A sonar's electronics tube is opened for service at this end, and 40 closures a year are needed for 100 m of sea water. The tube, anodised aluminium with a 70 mm outside diameter, has a 64 mm bore for its first 8.5 mm and, after a short lead-in, a 63 mm sealing bore from 9.9 to 22 mm. Three M3 countersunk screws come in radially, 5.5 mm from the end, at 0°, 180° and 270°. Two fittings go into the outer face, each with a stud 12 mm long: a relief vent, M10 x 1 with a 17 mm hexagon, and a 7/16-20 UNF blanking plug with a 19 mm hexagon. Inside, a desiccant sachet, 36 x 24 mm, is stuck centrally to the electronics and reaches to 14 mm from the tube's end. The vent opens at 1 bar.

The sachet decides the inside of this cap. A spigot long enough for two O-rings reaches 21 mm into the tube and would crush it. I turn a recess 50 mm across and 11 mm deep into the spigot's end. It clears the sachet's 43 mm diagonal and leaves 4 mm in front of it. Nearly 5 mm of metal remains behind the ring grooves, and the floor is still 17.5 mm thick, so the 12 mm studs find full thread.

The cap is turned from 6061-T6 and hard anodised. The program draws it before coating. The coat is 0.04 mm thick and half of it grows outward, which closes a thread's pitch diameter by 0.08 mm: in threads tapped to nominal size, screws and studs can bind, so all five are tapped 0.08 mm oversize and drawn so. Two rings of 2 mm cord give a second seal if grit cuts the first. The 7.5 mm shoulder rests on the tube and takes the sea's load, so the screws see only the vent's 1 bar: 312 N between three.

Both ports lie 18 mm from the axis, 85° apart. Their hexagons then clear each other by about 3.5 mm at the corners. Two opposed slots in the shoulder let a lever start the cap out.

CAD program (CadQuery, mm):

```python
"""Blind cap."""

import math
import cadquery as cq

M3_TAP = 3
M3_DRILL = 2.5
TUBE_D = 70
CAP_FLANGE = 7.5
SEAM = 0.4
ANODISE_T = 0.04
TAP_OVER = 2 * ANODISE_T  # threads are tapped this much oversize, as the coat closes their pitch diameter
MOUTH_BORE = 64
MOUTH_PLAY = 0.2
SEAL_SPIGOT = 62.88 - ANODISE_T
RING_ROOT = 59.8 - ANODISE_T
MOUTH_L = 8
LEAD_IN = 1.4
SPIGOT_L = 21
RING_GROOVE = 2.7
RING_Z = (12, 16.7)
CAP_SCREW_Z, CAP_SCREW_ANGLES, CAP_TAP_DEPTH, CAP_DRILL_DEPTH = 5.5, (0, 180, 270), 6, 7
PRY_SLOT, PRY_H, PRY_DEPTH, PRY_ANGLE = (11, 8), 2, 2.8, 25  # two opposed slots in the cap's shoulder, to lever it out
CAP_RECESS_D, CAP_RECESS_DEPTH = 50, 11
UNF_7_16 = (11.11, 1.27, 9.9)
M10_FINE = (10, 1, 9)
BLIND_PORT_R = 18
PORT_DEPTH = 15
BLIND_PORTS = {"vent": (10, M10_FINE), "spare": (95, UNF_7_16)}


def polar(radius, angle):
    return radius * math.cos(math.radians(angle)), radius * math.sin(math.radians(angle))


def turned(points):
    """The solid of revolution about z of a profile of (radius, z) points."""
    return cq.Workplane("XZ").polyline(points).close().revolve(360, (0, 0, 0), (0, 1, 0))


def drill_hole(d, depth, tap, tap_depth):
    """A hole from z = 0 down, with the drill's point, and its thread at the major diameter."""
    thread = [(d / 2, -tap_depth), (tap / 2, -tap_depth), (tap / 2, 0)]
    return turned([(0, 0), (0, -depth - 0.3 * d), (d / 2, -depth), *thread])


def cap_blank(pry_angle):
    """The shoulder lies on z = 0, the spigot above it."""
    r, pilot, land, root = TUBE_D / 2, (MOUTH_BORE - MOUTH_PLAY) / 2, SEAL_SPIGOT / 2, RING_ROOT / 2
    grooves = [p for z in RING_Z for p in ((land, z), (root, z), (root, z + RING_GROOVE), (land, z + RING_GROOVE))]
    cap = turned([(0, -CAP_FLANGE), (r - 1, -CAP_FLANGE), (r, 1 - CAP_FLANGE), (r, -SEAM), (r - SEAM, 0), (pilot, 0), (pilot, MOUTH_L),
                  (land, MOUTH_L + LEAD_IN), *grooves, (land, SPIGOT_L - 0.7), (land - 0.4, SPIGOT_L), (0, SPIGOT_L)])
    screw = (
        drill_hole(M3_DRILL, CAP_DRILL_DEPTH, M3_TAP + TAP_OVER, CAP_TAP_DEPTH)
        .rotate((0, 0, 0), (0, 1, 0), 90)
        .translate((pilot, 0, CAP_SCREW_Z))
    )
    for angle in CAP_SCREW_ANGLES:
        cap = cap.cut(screw.rotate((0, 0, 0), (0, 0, 1), angle))
    slots = (
        cq.Workplane("XY")
        .polarArray(r - PRY_DEPTH + PRY_SLOT[1] / 2, pry_angle, 360, 2)
        .slot2D(*PRY_SLOT, angle=90)
        .extrude(-PRY_H)
    )
    return cap.cut(slots)


recess = cq.Workplane("XY", origin=(0, 0, SPIGOT_L)).circle(CAP_RECESS_D / 2).extrude(-CAP_RECESS_DEPTH)
cap = cap_blank(-PRY_ANGLE).cut(recess)
for angle, (major, pitch, drill) in BLIND_PORTS.values():
    port = cq.Workplane("XY", origin=(*polar(BLIND_PORT_R, angle), -CAP_FLANGE))
    cap = cap.cut(port.circle((major + TAP_OVER) / 2).extrude(PORT_DEPTH))
    cap = cap.cut(port.circle(drill / 2).extrude(CAP_FLANGE + SPIGOT_L))

result = cap
```
